This is the handle and nose of a water probe that passes 30 mm openings and bears 2 bar outside; its inside is filled with epoxy. From the shoulder where a 25 mm steel guard (M22 x 1, bore 21) stops, the tip side has a snap-on cap seated at 57, with a 13.9 bore and a bead 14.5 across, a glass-clear disc 10.4 x 1 near 65, an optics plug 12 across that stops at 53.5 and carries a 1 mm O-ring on a 9.1 seat, and a temperature button at 44.75 with a 5.5 stem and 7 head. Behind the tip runs a board 1.6 thick, 18 wide from -74 to -3 and 11.5 wide up to 46, and a rear plug 19.8 across closes the handle; 5,000 a year.

A long stepped tube in this number suits ABS, moulded in a tool split lengthwise. The bore tapers from 20 at the rear, stepping down past the board's wide part, so one long core draws out backwards.

The front of the spigot under the cap is turned after moulding, because a mould seam across the O-ring groove would leak. That groove is 11.5 across and 2 wide; with 1.5 mm cord the squeeze is about 20%. Two ramps, 15 across and only 3 wide, catch the bead by 0.25 a side and leave the cap free to go oval. A key sets its angle.

The optics plug's ring runs in a 10.7 bore, squeezed 20%. The disc rests on a ledge that leaves 8.2 clear for light.

The handle is 25 across with two grip flats. Its thinnest wall, behind them, is 1.8: 0.2 x 11.75 / 1.8 = 1.3 MPa, which ABS bears easily.

The model, in build123d:

```python
"""Probe body."""

from build123d import *

UP = (Align.CENTER, Align.CENTER, Align.MIN)
DOWN = (Align.CENTER, Align.CENTER, Align.MAX)
RING_W = 1.4
PROBE_D = 25
GRIP_L = 84.5
GUARD_L = 89.5
FLAT_Z, FLAT_DEPTH = (-74.5, -8), 0.75
HOLE_PITCH = 25
HOLE_Z = [GUARD_L / 2 + HOLE_PITCH * k for k in (-1, 0, 1)]
THREAD_D = 22
THREAD_L = 8
NOSE_R = 8.75
CAP_Z = 57
TIP_Z = 66.5
SPIGOT_R = 6.8
TIP_R = 5.9
TIP_L = 1.6
RIDGE_R = 7.5
RIDGE_W = 3
RING_Z = 63
RING_GROOVE_R = 5.75
RING_GROOVE_W = 2
HOLDER_Z = 48
BARREL_L = 5.5
COLLAR_L = 0.8
DAM_R = 5.35
PANE_D = 10.4
PANE_Z = 64.9
PANE_LEDGE_R = 4.1
BUTTON_Z = HOLE_Z[1]
BUTTON_SEAT = 8.3
BUTTON_D = 5.5
BUTTON_HEAD = (7, 0.8)
END_T = 2
STRIP_BOARD_Z = (-73.9, -3, HOLDER_Z - 2)


def turned(*profile):
    """A profile of (r, z), revolved about z."""
    with BuildPart() as solid:
        with BuildSketch(Plane.XZ):
            Polygon(*profile, align=None)
        revolve(axis=Axis.Z)
    return solid.part


def probe_bore():
    """The room inside the probe body, from its rear to the window's seat; only the optics holder meets a step"""
    step, stop = STRIP_BOARD_Z[1] + 1, HOLDER_Z + BARREL_L
    ring = stop + COLLAR_L + RING_W
    return turned((0, END_T - GRIP_L), (10, END_T - GRIP_L), (9.25, step), (8.3, step), (8.15, 7.5), (7.2, 10.5), (6.6, stop), (DAM_R + 0.25, stop), (DAM_R, stop + 0.7),
                  (DAM_R, ring), (4.8, ring + 0.2), (4.7, PANE_Z - 2), (PANE_LEDGE_R, PANE_Z - 0.6), (PANE_LEDGE_R, PANE_Z), (0, PANE_Z))


BUTTON = Location((0, BUTTON_SEAT, BUTTON_Z), (-90, 0, 0))

r, groove = PROBE_D / 2, (RING_Z - RING_GROOVE_W / 2, RING_Z + RING_GROOVE_W / 2)
with BuildPart() as body:
    add(turned((0, END_T - GRIP_L), (r, END_T - GRIP_L), (r, -0.4), (r - 0.4, 0), (THREAD_D / 2, 0), (THREAD_D / 2, THREAD_L), (10.2, THREAD_L + 0.8), (10.2, 12), (9.6, 12.6),
               (NOSE_R, CAP_Z), (SPIGOT_R, CAP_Z), (SPIGOT_R, groove[0]), (RING_GROOVE_R, groove[0]), (RING_GROOVE_R, groove[1]), (SPIGOT_R, groove[1]), (SPIGOT_R, TIP_Z - TIP_L), (TIP_R, TIP_Z), (0, TIP_Z)))
    ridge = turned((6, CAP_Z), (SPIGOT_R, CAP_Z), (RIDGE_R, CAP_Z + 1.4), (RIDGE_R, CAP_Z + 2.7), (SPIGOT_R, CAP_Z + 4.1), (6, CAP_Z + 4.1))
    add(ridge & Box(PROBE_D, RIDGE_W, 2 * TIP_Z, mode=Mode.PRIVATE))  # two ramps: the cap goes oval as its bead rides over them, and their backs draw it onto the shoulder
    with Locations((0, 7.6, CAP_Z)):  # key that lines up the cap
        Box(3, 2, 1.3, align=UP)
    add(probe_bore(), mode=Mode.SUBTRACT)
    with Locations((0, 0, PANE_Z)):
        Cylinder(PANE_D / 2 + 0.1, TIP_Z - PANE_Z, align=UP, mode=Mode.SUBTRACT)
    with Locations(*[(0, s * r, sum(FLAT_Z) / 2) for s in (-1, 1)]):  # grip flats
        Box(PROBE_D, 2 * FLAT_DEPTH, FLAT_Z[1] - FLAT_Z[0], mode=Mode.SUBTRACT)
    with Locations(BUTTON):  # seat of the thermistor button
        Cylinder(BUTTON_HEAD[0] / 2 + 0.15, 2, align=UP, mode=Mode.SUBTRACT)
        Cylinder(BUTTON_D / 2 + 0.05, 3, align=DOWN, mode=Mode.SUBTRACT)
        Cone(BUTTON_D / 2 + 0.05, BUTTON_D / 2 + 0.25, 0.3, align=DOWN, mode=Mode.SUBTRACT)

result = body.part
```
